Background: a heating mantle for 500 mL flasks. The flask sits in this part, and a heating cord is sewn to its back. Datum: the flask's centre, z up.
- Bulb: 105 ± 2 mm, glass, bearing down with up to 20 N. It must not be scratched.
- Cord: 3 mm, 14 turns from 8° to 64° below the equator, 250 W. The wire runs at about 470 °C under boiling water, at up to 540 °C under a hot charge and at 605 °C in short peaks if the mantle is run dry. Heat must cross to the glass easily.
- Bowl: cavity of radius 58.6, floor at z −58.5 with a 5 mm drain hole in its middle, flat top at z −4 out to radius 80. Only that top offers a place to fix the part.
- Housing: the edge of its opening, radius 54, lies on top at z 0.
- Spilt liquid must get through to the drain.
- Annual quantity 6,000.

Soft, electrically insulating and fit for 540 °C: that is glass yarn of a grade that bears 550 °C, worked course by course round a former from the middle to the rim. The short peaks of a dry run pass that by 55 °C at the wire. The cord's own braid lies between, but the yarn may still turn brittle, and at the back, where nobody sees it once the hem is cemented down. So this yarn must be changed for one of high-temperature glass that bears 700 °C, such as heating cords are braided with; that leaves 95 °C above the peaks, and the shape stays as it is.

The seat's radius is 53.6 mm, 0.1 mm more than the largest bulb needs; smaller bulbs settle lower in the soft knit. The wall is 2 mm thick, which with the 3 mm cord just fills the bowl's cavity. A thicker wall would insulate the glass from the wire.

Fourteen rounded courses, about 4 mm apart, match the cord's 14 turns and give the thread something to hold. Stitches cross the furrows between them.

At the bottom the knit is sunk to z −55, below the bulb, and rests on the bowl's floor. A 4 mm eye in its middle opens over the drain hole.

The rim is bound and runs on outward as a hem, 4 mm thick, to radius 72 mm. It fills the height between bowl and housing and gives a ring about 13 mm wide for the cement.

The part in CadQuery (millimetres):

```python
"""Nest."""

from math import cos, pi, radians, sin, sqrt
import cadquery as cq

HOLE_R = 54
NEST_R, KNIT, FURROW = 53.6, 2, 1.1
RIM_A, COURSES, COURSE_A, STITCH_PITCH, STITCH = 6.5, 14, 4.4, 5.5, (1.6, 2.2, 3.6)  # a stitch: deep, wide, long
BACK_R = NEST_R + KNIT
HEM_R, HEM_T = 72, 4  # the rim runs on under the lip as a hem, which is cemented to the bowl
DIMPLE_R, EYE_R, DIMPLE_DEEP, DIMPLE_COURSES, HEEL_A = 17, 2, 55, 4, 67
NEST_FLOOR = -DIMPLE_DEEP - 3.5


def on_bulb(r, angle):
    """Radius and height of a point that lies so many degrees below the bulb's equator."""
    return r * cos(radians(angle)), -r * sin(radians(angle))


angles = [RIM_A + k * COURSE_A for k in range(COURSES + 1)]
furrows = [on_bulb(NEST_R + FURROW, a) for a in angles]
rings = [(DIMPLE_R - (DIMPLE_R - EYE_R) * k / DIMPLE_COURSES, -DIMPLE_DEEP) for k in range(DIMPLE_COURSES + 1)]
heel, neck = on_bulb(BACK_R, HEEL_A), (sqrt(BACK_R**2 - HEM_T**2), -HEM_T)


def row(r, z, tilt):
    count = round(2 * pi * r / STITCH_PITCH)
    return [
        cq.Location((0, 0, 0), (0, 0, 1), 360 * (i + 0.5) / count) * cq.Location((r, 0, z), (0, 1, 0), tilt)
        for i in range(count)
    ]


profile = cq.Workplane("XZ").moveTo(BACK_R, 0).threePointArc(on_bulb(HOLE_R, RIM_A / 2), furrows[0])
for k in range(COURSES):
    profile = profile.threePointArc(on_bulb(NEST_R, angles[k] + COURSE_A / 2), furrows[k + 1])
profile = profile.lineTo(*rings[0])
for outer, inner in zip(rings, rings[1:]):
    profile = profile.threePointArc(((outer[0] + inner[0]) / 2, -DIMPLE_DEEP + 1), inner)
profile = (
    profile.lineTo(EYE_R, NEST_FLOOR)
    .lineTo(DIMPLE_R + 2, NEST_FLOOR)
    .lineTo(*heel)
    .threePointArc(on_bulb(BACK_R, HEEL_A / 2), neck)
    .lineTo(HEM_R, -HEM_T)
    .lineTo(HEM_R, 0)
    .close()
)
nest = profile.revolve(360, (0, 0, 0), (0, 1, 0))

stitches = (
    cq.Workplane("XY")
    .pushPoints([place for point, a in zip(furrows[:-1], angles) for place in row(*point, a)])
    .box(*STITCH, combine=False)
)
dimple_stitches = (  # the dimple's stitches
    cq.Workplane("XY")
    .pushPoints([place for r, z in rings[1:-1] for place in row(r, z, 90)])
    .box(*STITCH, combine=False)
)
binding = (  # the rim's binding
    cq.Workplane("XY")
    .pushPoints(row(NEST_R, -(HEM_T - 0.5), 0))
    .box(KNIT + 1, STITCH[1] - 0.4, HEM_T - 0.5, centered=(False, True, False), combine=False)
)

result = nest.union(stitches).union(dimple_stitches).union(binding)
```
